Design the ball end on which a parallel robot's rod swings, 1,200 a year. The rod's greased plastic cup takes a 10 mm ball; measured from the ball's centre, the cup ends 2 mm out and the rod's socket 4 mm out, with a mouth 13 mm wide that narrows to 11, and the arm's face lies at 13 mm. The arm is 12 mm thick with an M5 thread. The same part also screws into a 30 mm lug from both sides, two in one threaded hole. It must tilt 35 degrees every way and bear 200 N across its axis, reversing with every move, without a boot.

The neck is where strength and tilt compete. At 4 mm thick, its far end is 6.5 mm from the ball's centre, so the stress is 200 x 6.5 / 6.28 = 207 MPa. Radii of 1.2 mm at both ends ease the reversing load. At 35 degrees the radius beside the ball just reaches the cup's lip, and the stud clears the socket's mouth by about 0.7 mm.

Type 420 stainless can be hardened and resists corrosion without a boot. The stud is turned, hardened from the ball over the neck to the collar, and the ball is ground. The thread stays soft, so it won't crack.

An 8 mm collar seats on the arm and takes the bending off the thread. It has flats 7 mm apart for a spanner. Behind it come a 2 mm relief and the M5 thread, which ends 10 mm past the seat, so two studs fit in the 30 mm lug.

CAD program (CadQuery, mm):

```python
"""Ball stud."""

import cadquery as cq

BALL_SIDE = 28  # from a pair's middle plane to its balls
ARM_Z = 3
ARM_TIP_T = 12
BALL_D, BALL_FLAT, NECK_D, NECK_R, COLLAR_D, COLLAR_AF, STUD_THREAD_L = 10, 0.2, 4, 1.2, 8, 7, 10
RELIEF_D = 3.8
RELIEF_L = 2
THREAD_D, THREAD_CHAMFER = 5, 0.6

STUD_SEAT = BALL_SIDE - ARM_Z - ARM_TIP_T
STUD_END = STUD_SEAT + STUD_THREAD_L


def make_ball_stud():
    ball = cq.Workplane("XY").sphere(BALL_D / 2).cut(
        cq.Workplane("XY", origin=(0, 0, BALL_FLAT - BALL_D / 2))
        .rect(2 * BALL_D, 2 * BALL_D)
        .extrude(-BALL_D)
    )
    shank = (
        cq.Workplane("XZ")
        .polyline([
            (0, 0),
            (NECK_D / 2, 0),
            (NECK_D / 2, STUD_SEAT - 6),
            (COLLAR_D / 2, STUD_SEAT - 4),
            (COLLAR_D / 2, STUD_SEAT),
            (RELIEF_D / 2, STUD_SEAT),
            (RELIEF_D / 2, STUD_SEAT + RELIEF_L),
            (THREAD_D / 2, STUD_SEAT + RELIEF_L),
            (THREAD_D / 2, STUD_END - THREAD_CHAMFER),
            (THREAD_D / 2 - THREAD_CHAMFER, STUD_END),
            (0, STUD_END),
        ])
        .close()
        .revolve(360, (0, 0, 0), (0, 1, 0))
    )
    stud = (
        ball.union(shank)
        .edges()
        .filter(lambda e: e.geomType() == "CIRCLE" and abs(e.radius() - NECK_D / 2) < 0.01)
        .fillet(NECK_R)
    )
    # spanner flats
    flat_x = (COLLAR_AF / 2 + COLLAR_D) / 2
    flats = (
        cq.Workplane("XY", origin=(0, 0, STUD_SEAT - 6))
        .pushPoints([(-flat_x, 0), (flat_x, 0)])
        .rect(COLLAR_D - COLLAR_AF / 2, 2 * COLLAR_D)
        .extrude(6)
    )
    return stud.cut(flats)


result = make_ball_stud()
```
